Needed: the ear that ties a manipulator's trolley frame to a bought rail carriage. Two ears stand on the frame, one each side of the carriage's eye.

1. The frame's top is a flat tube wall, 60 mm wide. Take it as the datum.
2. An M16 bolt joins both ears and the eye, 38 mm above the datum.
3. The eye's sleeve holds the ears 20 mm apart. The carriage slides up to 2 mm sideways on it.
4. The frame hangs from the bolt with up to 5.7 kN, or is pushed up with 3.6 kN.
5. The rail's underside is 85 mm above the datum. Rollers on the carriage begin 50 mm either side of the bolt.
6. Eight per trolley, 480 a year, painted with the frame.

With the carriage 2 mm off centre, one ear takes 16/28 of the load, or 3.3 kN. That is small for steel, so a laser-cut S235 plate, 8 mm thick, is enough, welded along its foot.

- The hole is 16.5 for the M16 bolt. Bearing pressure is 3,300 / (16 × 8) = 26 MPa.
- The frame hangs, so the bolt pushes up against the top of the hole. There the plate has 12.75 mm of steel, and shear through both sides is 3,300 / (2 × 12.75 × 8) = 16 MPa.
- The foot is 70 long, for a long weld that spreads the pull over the tube's wall. The sides lean in at 78° and the top corners have a 20 mm radius, which keeps the ear well clear of the rollers.

At 59 mm high it stays 26 mm below the rail. The plate is symmetrical, so it fits either side of the eye.

CAD program (FreeCAD, mm):

```python
"""Carriage lug."""

import math
import FreeCAD as App
import Part
from FreeCAD import Vector

RAIL_Z = 2795  # underside of the rails
CLEAR = {4: 4.5, 5: 5.5, 6: 6.6, 8: 9, 10: 11, 12: 13.5, 16: 16.5, 20: 21}
FRAME_Z = 2650
SIDE_TUBE = (60, 60, 3)  # EN 10219 hollow section: w, h, wall
FRAME_TOP = FRAME_Z + SIDE_TUBE[1]
CARRIAGE_EYE = 47
LUG_W = 70
LUG_T = 8
LUG_H = RAIL_Z - CARRIAGE_EYE - FRAME_TOP


def pierce(plate, points, d):
    """Round holes through the plate."""
    for x, y in points:
        plate = plate.cut(Part.makeCylinder(d / 2, LUG_T + 2, Vector(x, y, -1)))
    return plate


top_y = LUG_H + 21
top_x = LUG_W / 2 - top_y / math.tan(math.radians(78))
outline = Part.makePolygon([
    Vector(-LUG_W / 2, 0, 0),
    Vector(LUG_W / 2, 0, 0),
    Vector(top_x, top_y, 0),
    Vector(-top_x, top_y, 0),
    Vector(-LUG_W / 2, 0, 0),
])
lug = Part.Face(outline).extrude(Vector(0, 0, LUG_T))

# upright edges at the two top corners
corners = [
    e for e in lug.Edges
    if abs(e.CenterOfMass.z - LUG_T / 2) < 0.01 and e.CenterOfMass.y > LUG_H
]
lug = lug.makeFillet(20, corners)
lug = pierce(lug, [(0, LUG_H)], CLEAR[16])

result = lug
Part.show(result)
```
